Please design the seal between the cover and body of an outdoor electrical housing, to IP55 at −30 to +50 °C.

It is bonded into a groove in the cover. The groove's outer edge is a rounded square 187 mm wide and 215 mm across the corners. The groove is 3.1 mm wide at its mouth, about 2.95 mm at its floor and 4.4 mm deep. A 2 mm wide tongue on the body runs along the middle of the groove and stops 2.8 mm short of its floor once the cover is home.

Only four screws close the cover, 136 mm apart, so keep the total closing force under 200 N. Fitters open it for wiring and service, and it must seal again. We need 50,000 a year.

Four screws and a long rim ask for something soft. Solid rubber squeezed by a millimetre would push far harder than 200 N, so I use soft closed-cell polyurethane foam, which also keeps water out of its own section.

The height follows from the closed gap. At 4 mm high, the ring is pressed by 1.2 mm to 2.8 mm, a squeeze of 30%. That leaves some squeeze if the cover bows a little between its screws. The tongue presses on about 630 × 2 mm. At 0.1 MPa this makes roughly 125 N, still to be measured on the chosen foam.

It is moulded as one closed ring, from two liquids that react and foam in a shut mould, so there is no butt joint to leak. The section fills the 3.1 mm groove, and its edges are rounded by 0.7 mm to seat where the groove narrows. Flash is kept off the two sealing faces.

CAD program (OpenSCAD, mm):

```openscad
// Gasket.

$fn = 96;

RIM = [94, 108, 220];
GROOVE = [0.5, 3.6];
GASKET_H = 4;
FILLET = 0.7;

ARC_STEPS = $fn / 3;     // facets in each arc of the squircle
FILLET_STEPS = $fn / 12; // facets in each fillet

function polar(r, angle) = r * [cos(angle), sin(angle)];

// A rounded square of eight tangent arcs, as a ring of points at height z.
function squircle(size, z = 0, inset = 0) =
    let (
        half = size[0] - inset,
        diagonal = size[1] - inset,
        flank = size[2] - inset,
        a = flank - half,
        b = flank - diagonal,
        centre = (a * a - b * b) / (sqrt(8) * b - 2 * a),
        radius = diagonal - centre * sqrt(2),
        turn = 2 * atan2(half - radius - centre, centre)
    )
    [for (k = [0:3]) each concat(
        [for (i = [0:ARC_STEPS - 1])
            let (p = polar(-a, 90 * k)
                   + polar(flank, 90 * k - turn + 2 * turn * i / ARC_STEPS))
            [p[0], p[1], z]],
        [for (i = [0:ARC_STEPS - 1])
            let (p = polar(centre * sqrt(2), 90 * k + 45)
                   + polar(radius, 90 * k + turn + (90 - 2 * turn) * i / ARC_STEPS))
            [p[0], p[1], z]]
    )];

// Cross-section with filleted corners, as [inset, z] points.
function section() =
    let (
        u0 = GROOVE[0] + FILLET,
        u1 = GROOVE[1] - FILLET,
        z0 = FILLET,
        z1 = GASKET_H - FILLET,
        corners = [[u0, z0], [u1, z0], [u1, z1], [u0, z1]]
    )
    [for (k = [0:3], i = [0:FILLET_STEPS])
        corners[k] + polar(FILLET, 180 + 90 * k + 90 * i / FILLET_STEPS)];

module gasket() {
    profile = section();
    m = len(profile);
    n = 8 * ARC_STEPS;

    polyhedron(
        points = [for (p = profile) each squircle(RIM, z = p[1], inset = p[0])],
        faces = [for (i = [0:m - 1], j = [0:n - 1])
            let (i2 = (i + 1) % m, j2 = (j + 1) % n)
            [i * n + j, i * n + j2, i2 * n + j2, i2 * n + j]],
        convexity = 4
    );
}

gasket();
```
